The spray drone's 14.7 kg battery slides down between two side beams, and one of these parts on each beam must guide it, carry it and lock it. We need 40,000 a year, the same part left and right.

Datum: the beam's inner face at the pack's centre, x along the aircraft, y up, z toward the pack. The beam has M4 threads at x = ±13, y = 0. Its face ends about 30 mm above the datum. The pack's side lies at z = 24. Its rib is 37.2 mm wide, with its face at z = 12, and runs from y = -89 to 75. On top of the rib sits a stop, 60 mm wide and 18 mm high, that reaches back to z = 2.8.

The stop must rest at y = 75, under up to 135 N a side. The left stop is square and has to lock until a thumb frees it. The right stop has a ramp, from z = 5.7 at its top to z = 2.8, 5 mm lower, and should let go on a pull. Expect mud and washing.

The part has to be a channel, a shelf and a spring in one, so I mould it in PA6-GF30.

Two rails stand at x = ±19, which leaves 0.4 mm beside the rib at their roots. They end 0.5 mm short of the pack, and five gussets hold each one upright. The plate's top edge, at y = 75, and the rails' tops just below it carry the stop.

The catch is a tongue 2.4 mm thick, cut free by two slots. It starts at y = 35, above the beam's edge, so it has room to bend back. Its barb sits at y = 93.2, 0.2 mm above the stop, and overlaps it by 2.8 mm. Bending that far over 58 mm strains the root by 1.5 × 2.4 × 2.8 / 58² = 0.3%, which glass-filled nylon bears many times.

The barb slopes on top, so the descending pack pushes it aside. Its flat underside locks on the square stop, and its tip slides off the ramped one. A sharp lower edge does that only while the pack sits in the middle: the barb's tip, at z = 5.6, is only 0.1 mm inside the ramp's upper end, and the rails let the pack shift by 0.5 mm. Shifted to the right, the stop bends the tongue back 0.1 mm, still catches a sharp edge by 0.3 mm with its flat top, and doesn't let go on a pull. So the barb's lower edge has a chamfer of 1 mm at 45° along its tip. The flat ends 0.7 mm short of the shifted stop's top, whose edge meets the chamfer instead and pushes the barb aside. At least 1.3 mm of flat still locks on the left, so one shape serves both sides. The tongue widens to a 26 mm thumb tab.

CAD program (CadQuery, mm):

```python
"""Battery guide. A channel for the battery's rib. On the left the barb locks over a square stop, and a thumb on the tab frees it; on the right it is a detent over a ramp."""

import cadquery as cq

SIDES = (1, -1)  # left, right
DRAFT = 1
RIB_DRAFT = 0.7
BEAM_X = 215
BEAM_W = 30
GUIDE_Y, GUIDE_HALF, GUIDE_RAIL, GUIDE_SCREW, GUIDE_T = (-95, 75), 37, 19, 13, 3.5
TONGUE_Y, TONGUE_HALF, TONGUE_T, TAB_HALF, GUIDE_BARB, BATTERY_STOP = (35, 120), 9, 2.4, 13, 5.6, (18, 197.2)  # the barb's height; the height and reach of the pack's stop
BATTERY_HALF = 176
CLEAR = {3: 3.4, 4: 4.5, 5: 5.5, 6: 6.6, 8: 9}

(y0, y1), (root, tip), barb = GUIDE_Y, TONGUE_Y, GUIDE_Y[1] + BATTERY_STOP[0] + 0.2
rail_top = BEAM_X - BEAM_W / 2 - BATTERY_HALF - 0.5

plate = (
    cq.Workplane("XY", origin=(0, (y0 + y1) / 2, 0))
    .placeSketch(cq.Sketch().rect(2 * GUIDE_HALF, y1 - y0).vertices().fillet(5))
    .extrude(GUIDE_T, taper=DRAFT)
)

rail = (
    cq.Workplane("XY", origin=(GUIDE_RAIL + 3.5 / 2, (y0 + 1 + y1 - 0.1) / 2, 1))
    .placeSketch(cq.Sketch().rect(3.5, y1 - 0.1 - (y0 + 1)).vertices().fillet(1))
    .extrude(rail_top - 1, taper=DRAFT)
)

# gussets, thinner toward the top
gusset_plates = (
    cq.Workplane("XY", origin=(0, 0, 3))
    .pushPoints([(0, y) for y in (-80, -40, 0, 40, 68)])
    .rect(100, 2.4)
    .extrude(15, taper=RIB_DRAFT)
)
gussets = (
    cq.Workplane("XZ", origin=(0, 100, 0))
    .polyline([(GUIDE_RAIL + 1, 3), (GUIDE_HALF - 1, 3), (GUIDE_RAIL + 1, 17)])
    .close()
    .extrude(200)
    .intersect(gusset_plates)
)
rails = rail.union(gussets).mirror("YZ", union=True)

# the tongue, and the flared tab at its end
tongue = (
    cq.Workplane("XY")
    .center(0, (y1 - 5 + tip - 10) / 2)
    .rect(2 * (TONGUE_HALF + 1), tip - 10 - (y1 - 5))
    .extrude(GUIDE_T, taper=DRAFT)
)
tab = (
    cq.Workplane("XY")
    .moveTo(TAB_HALF - 6, tip - 20)
    .lineTo(TAB_HALF - 0.6, tip - 12.8)
    .tangentArcPoint((TAB_HALF, tip - 11), relative=False)  # radius 3
    .lineTo(TAB_HALF, tip - 4)
    .tangentArcPoint((TAB_HALF - 4, tip), relative=False)  # radius 4
    .lineTo(-TAB_HALF + 4, tip)
    .tangentArcPoint((-TAB_HALF, tip - 4), relative=False)
    .lineTo(-TAB_HALF, tip - 11)
    .tangentArcPoint((-TAB_HALF + 0.6, tip - 12.8), relative=False)
    .lineTo(-TAB_HALF + 6, tip - 20)
    .close()
    .extrude(GUIDE_T, taper=DRAFT)
)

# slots beside the tongue, narrowing downward
slots = (
    cq.Workplane("YX", origin=(0, 0, GUIDE_T + 1))
    .pushPoints([((root + tip - 16) / 2, s * (TONGUE_HALF + TAB_HALF + 1) / 2) for s in SIDES])
    .rect(tip - 16 - root, TAB_HALF + 1 - TONGUE_HALF)
    .extrude(GUIDE_T + 2, taper=DRAFT)
)

# the tongue is thinner than the plate
thinning = (
    cq.Workplane("YZ", origin=(-TAB_HALF - 1, 0, 0))
    .polyline([(root - 6, GUIDE_T + 1), (root - 2, TONGUE_T), (tip + 1, TONGUE_T), (tip + 1, GUIDE_T + 1)])
    .close()
    .extrude(2 * (TAB_HALF + 1))
)

barb_plates = (
    cq.Workplane("XY", origin=(0, 0, 2))
    .pushPoints([(x, barb + 5) for x in (-6.5, 0, 6.5)])
    .rect(2.4, 40)
    .extrude(5, taper=RIB_DRAFT)
)
barbs = (
    cq.Workplane("YZ", origin=(-20, 0, 0))
    .polyline([(barb, 2), (barb + 0.05, GUIDE_BARB - 1), (barb + 1.05, GUIDE_BARB), (barb + 1.5, GUIDE_BARB), (barb + 11, 2)])  # chamfered below, so that the right stop lets go with the pack off centre too
    .close()
    .extrude(40)
    .intersect(barb_plates)
)

screws = (
    cq.Workplane("XY", origin=(0, 0, -1))
    .pushPoints([(s * GUIDE_SCREW, 0) for s in SIDES])
    .circle(CLEAR[4] / 2)
    .extrude(6)
)

guide = (
    plate.union(rails)
    .union(tongue)
    .union(tab)
    .cut(slots)
    .cut(thinning)
    .union(barbs)
    .cut(screws)
)

result = guide
```
